A milling machine's column drives its spindle head through a pair of spiral bevels. We need the head's gear. Distances are measured down from the apex, along the gear's upright axis.

- Mate: 42 teeth, module 4.25, 20° pressure angle, 35° right hand, at right angles. Ours has 40 teeth.
- Up to 900 N m and 1,500 rpm, with an oil jet on the teeth.
- Shaft: 25 involute splines of module 2, with 20° pressure angle and 54 across their tips, at full height from 97 to 78; a ground pilot of 55.98 from 51 to 42, ending on a shoulder 62 across. A spacer, also 62 across, supports the gear at 98.
- Room: 105 mm radius, and a floor at 100.
- The shop cannot grind spiral teeth after a quench.
- Each gear stays with one column's mate, so the two may be run in together.
- 60 a year.

The flanks must come out right without grinding after a quench. They are finished whole on a five-axis mill and then nitrided, which hardens them with no quench to move them. 31CrMoV9 is a steel for that treatment. Pilot bore and end faces are ground afterwards, true to the teeth, and the gear is lapped with its own mate.

The teeth are left hand, to suit the right-hand mate, and about 35 mm wide. At mid-face the radius is 73 mm, so they carry 900 / 0.073 = 12.3 kN. The root stress is estimated at 500 to 600 N/mm² and still has to be tested. Each flank falls away by 0.03 at toe and heel, so contact stays in the middle when the shaft bends a little.

The hub is 74 across and reaches from 42 to 98 below the apex, between shoulder and spacer. A 56 mm bore at its top centres the gear on the pilot. The splines below have side play and only carry torque.

The model, in build123d:

```python
"""Spiral bevel gear. The origin is the apex and z points up, so the brief's distances down from it are negative here."""

import math
from build123d import *

SPLINE_MODULE = 2
BEVEL_SPLINES = 25
PRESSURE_ANGLE, BACKLASH = 20, 0.1  # each tooth is so much thinner
BEVEL_MODULE, BEVEL_TEETH, BEVEL_SPIRAL = 4.25, 40, 35  # left hand
COLUMN_BEVEL_TEETH = 42  # its mate, which stays on the column
BEVEL_CROWN = 0.03  # each flank falls away so far at toe and heel, and bears in its middle
BEVEL_HUB_D, BEVEL_HUB_Z, BEVEL_FACE_Z = 74, (-98, -42), -64
BEVEL_PILOT_D = 56
BEVEL_PILOT_Z = -51
BEVEL_RECESS_Z = -56
CUT = Mode.SUBTRACT


def polar(r, angle):
    return r * math.cos(angle), r * math.sin(angle)


def span(pair):
    return pair[1] - pair[0]


def middle(pair):
    return (pair[0] + pair[1]) / 2


def spline_diameters(teeth):
    """The neck behind a shaft's splines, the bore of the hub, and the tips of the shaft."""
    return [SPLINE_MODULE * (teeth + more) for more in (-3, -1.5, 2)]


def outline(plane, *corners):
    """A closed outline. A third number rounds that corner, or chamfers it if negative."""
    with BuildSketch(plane) as sketch:
        with BuildLine():
            Polyline(*[corner[:2] for corner in corners], close=True)
        make_face()
        for u, v, size in [corner for corner in corners if len(corner) == 3]:
            vertex = sketch.vertices().sort_by_distance((u, v, 0))[0]
            if size > 0:
                fillet(vertex, size)
            else:
                chamfer(vertex, -size)
    return sketch.sketch


def turned(*corners, zero=0):
    """Half the section of a round piece, as (diameter, height); the height 'zero' becomes the piece's origin."""
    return outline(Plane.XZ, *[(d / 2, z - zero, *edge) for d, z, *edge in corners])


def half_tooth(r, module, teeth, backlash, pressure=PRESSURE_ANGLE):
    """Half the angle that an involute tooth takes up at radius r."""
    pitch_r, pressure = module * teeth / 2, math.radians(pressure)
    roll = math.acos(min(1, pitch_r * math.cos(pressure) / r))
    return (math.pi * module / 2 - backlash) / (2 * pitch_r) + math.tan(pressure) - pressure - math.tan(roll) + roll


def splined_bore(teeth):
    """The section of a splined hole, whose grooves end round; one lies on +x."""
    _, minor, major = spline_diameters(teeth)
    flank = [polar(d / 2, half_tooth(d / 2, SPLINE_MODULE, teeth, -BACKLASH / 2)) for d in (minor - 0.2, SPLINE_MODULE * teeth, major)]
    with BuildSketch() as groove:
        with BuildLine():
            side = ThreePointArc(*flank)
            mirror(about=Plane.XZ)
            TangentArc(flank[2], (flank[2][0], -flank[2][1]), tangent=side % 1)
            Line(flank[0], (flank[0][0], -flank[0][1]))
        make_face()
    with BuildSketch() as sketch:
        Circle(minor / 2)
        with PolarLocations(0, teeth):
            add(groove.sketch)
    return sketch.sketch


def bevel_rim(module, teeth, mate, face_z):
    """Toe, tip and heel of a bevel gear's blank as (diameter, height); the apex is the origin and the gear lies under it."""
    cone = math.atan2(teeth, mate)
    tip, heel = [(module * teeth + 2 * h * math.cos(cone), h * math.sin(cone) - module * mate / 2) for h in (module, -2 * module)]
    return [(tip[0] * face_z / tip[1], face_z), tip, heel]


def bevel_gap(module, teeth, mate, face_z, spiral=0, crown=0):
    """One tooth gap of a bevel gear: the involute gap of the back cone, shrinking toward the apex along the spiral."""
    cone, spiral = math.atan2(teeth, mate), math.radians(spiral)
    length, back_teeth = module * math.hypot(teeth, mate) / 2, teeth / math.cos(cone)
    back_r = module * back_teeth / 2
    pressure = math.degrees(math.atan(math.tan(math.radians(PRESSURE_ANGLE)) / math.cos(spiral)))
    face = (-face_z / (length * math.cos(cone)), 1)  # along the pitch cone, as parts of its length
    toe = -0.96 * face_z / (length * math.cos(cone) + 1.25 * module * math.sin(cone))
    steps = 4 if spiral else 1
    with BuildPart() as gap:
        for k in range(steps + 1):
            size = toe + (1.03 - toe) * k / steps
            thinner = BACKLASH + 2 * crown * (2 * (size - middle(face)) / span(face)) ** 2 / size
            flank = [polar(r, math.pi / back_teeth - half_tooth(r, module, back_teeth, thinner, pressure)) for r in (back_r + 1.2 * module, back_r, back_r - 0.9 * module)]
            twist = math.degrees(math.tan(spiral) * math.log(size) / math.sin(cone))
            along = Vector(math.sin(cone), 0, -math.cos(cone))
            plane = Plane(along * length * size, x_dir=(math.cos(cone), 0, math.sin(cone)), z_dir=along)
            left, right = [[((u - back_r) * size, side * v * size) for u, v in flank] for side in (1, -1)]
            with BuildSketch(Plane(Rot(0, 0, twist) * plane.location)):
                with BuildLine():
                    ThreePointArc(*left)
                    ThreePointArc(left[-1], (-1.25 * module * size, 0), right[-1])
                    ThreePointArc(*reversed(right))
                    Line(right[0], left[0])
                make_face()
        loft()
    return gap.part


def bevel_blank():
    toe, tip, heel = bevel_rim(BEVEL_MODULE, BEVEL_TEETH, COLUMN_BEVEL_TEETH, BEVEL_FACE_Z)
    (back, top), minor = BEVEL_HUB_Z, spline_diameters(BEVEL_SPLINES)[1]
    with BuildPart() as blank:
        revolve(turned((BEVEL_PILOT_D, top, -0.5), (BEVEL_HUB_D, top, -2), (BEVEL_HUB_D, BEVEL_FACE_Z, 2), toe, tip, heel,
                       (BEVEL_HUB_D, heel[1], 2), (BEVEL_HUB_D, back), (minor, back, -1), (minor, BEVEL_RECESS_Z), (BEVEL_PILOT_D, BEVEL_PILOT_Z - 1)))
    return blank.part


blank, gap = bevel_blank(), bevel_gap(BEVEL_MODULE, BEVEL_TEETH, COLUMN_BEVEL_TEETH, BEVEL_FACE_Z, BEVEL_SPIRAL, BEVEL_CROWN)
with BuildPart() as gear:
    add(blank)
    extrude(splined_bore(BEVEL_SPLINES), -BEVEL_HUB_Z[0], dir=(0, 0, -1), mode=CUT)
    with PolarLocations(0, BEVEL_TEETH):
        add(gap, mode=CUT)

result = gear.part
```
